A pair of parallel rods guides the moving jaw of a tow robot's coupler over a 50 mm stroke. Each is fixed in a 16 mm reamed bore through the jaw's 20 mm thick aluminium bar and slides in 16 mm composite bushes at both ends of a 38 mm long guide block. With the jaw drawn in, the bar is 3 mm from the block; on the block's far side, 59 mm is free under a cover. When the robot steers against its cart, the two rods share 125 N m of bending. The bushes run dry, with washed floors below and grit about. Production needs 300 rods a year.

The bending decides the diameter's use: the full 16 mm runs right into the bar, without a step or a thread to weaken the root. Each rod takes 62.5 N m, and 62,500/402 mm³ gives 155 MPa, which C45 bears with a margin.

So the rod is pressed in. Its end is 16.035 mm over 20 mm of length, and the shank is 15.95 mm to run freely in the bushes. Both are ground in one set-up, which keeps the jaw square to its guide.

The shank is 93 mm long: 3 mm of gap, 38 mm of block, 50 mm of stroke and 2 mm over. Both bushes therefore stay filled with the jaw fully out. Drawn in, the rod stands 52 mm out of the block, inside the cover.

Hard chrome on the shank resists grit and damp. Chamfers of 1 mm lead the ends into bar and bushes.

CAD program (build123d, mm):

```python
"""Clamp rod."""

from build123d import *

ROD_PLAY = 0.05
PAD_BAR_T = 20
CLAMP_ROD_L = 93
CLAMP_ROD_SEAT = PAD_BAR_T
CLAMP_ROD_FIT = 0.035
CLAMP_BUSH = (16, 18, 15)


def half_section(*points):
    """Half section of a round piece about z, from (diameter, z) corners."""
    with BuildSketch(Plane.XZ) as section:
        Polygon(*[(d / 2, z) for d, z in points], align=None)
    return section.sketch


shank, end, long = CLAMP_BUSH[0] - ROD_PLAY, CLAMP_BUSH[0] + CLAMP_ROD_FIT, CLAMP_ROD_SEAT
with BuildPart() as rod:
    revolve(half_section((0, -long), (end - 2, -long), (end, 1 - long), (end, 0), (shank, 1), (shank, CLAMP_ROD_L - 1), (shank - 2, CLAMP_ROD_L), (0, CLAMP_ROD_L)), Axis.Z)

result = rod.part
```
